- Turns the rotation of a handwheel screw into the slide of a tailstock quill.
- Screw: steel, M10 x 1.5 left-hand. At full reach only 13.5 mm of it, including a 1 mm lead chamfer, is still inside the nut.
- Seat: a 16 mm bore in the hardened quill, 20 mm deep from the rear face, ending in a shoulder with an 11 mm hole.
- Two opposed 3 mm spring pins, 5 mm from the quill's rear face, come in to 5.73 mm from the axis.
- Thrust towards the shoulder: 500 N in use, 4,200 N if abused. The other way, up to 2,500 N when a stuck taper is pushed out.
- Oil reaches the thread only now and then. It must be replaceable.
- 3,000 a year.

A steel screw running nearly dry would gall in a steel nut, so this is aluminium bronze, CuAl10, turned from bar.

It fills the seat: 20 mm long and 15.97 across, a 0.03 slip fit with 0.5 chamfers to lead it in. Thrust goes straight into the shoulder. At full reach about 12.5 mm of full thread is engaged, or 8.3 turns of 23 mm² each. The abuse load then gives about 23 N/mm² on the flanks, allowing for the cross hole.

One 3 mm cross hole, 5 mm from the rear face, takes both pins. It is drilled before tapping, so the tap clears its burr from the thread. The pins work only on the return: 2,500 N over two contacts of 3 x 2.25 mm is about 185 N/mm², rather more where the pins' ends are chamfered. This is the most heavily loaded spot, chiefly after a taper has been seated with full strength.

CAD program (CadQuery, mm):

```python
"""Feed nut, from the shoulder at z = 0 to the quill's rear face at z = 20."""

import cadquery as cq

PLAY = 0.03
EDGE = 0.5
M10 = 10
NUT_D, NUT_L = 16, 20  # the nut slips in against a shoulder; two pins hold it, and punch through to free it
PIN_D = 3
PIN_AT = 5

nut = (
    cq.Workplane("XY")
    .circle((NUT_D - PLAY) / 2)
    .extrude(NUT_L)
    .edges("%CIRCLE")
    .chamfer(EDGE)
    .faces(">Z")
    .workplane()
    .hole(M10)
)
pins = (
    cq.Workplane("YZ", origin=(0, 0, NUT_L - PIN_AT))
    .circle(PIN_D / 2)
    .extrude(NUT_D, both=True)
)

result = nut.cut(pins)
```
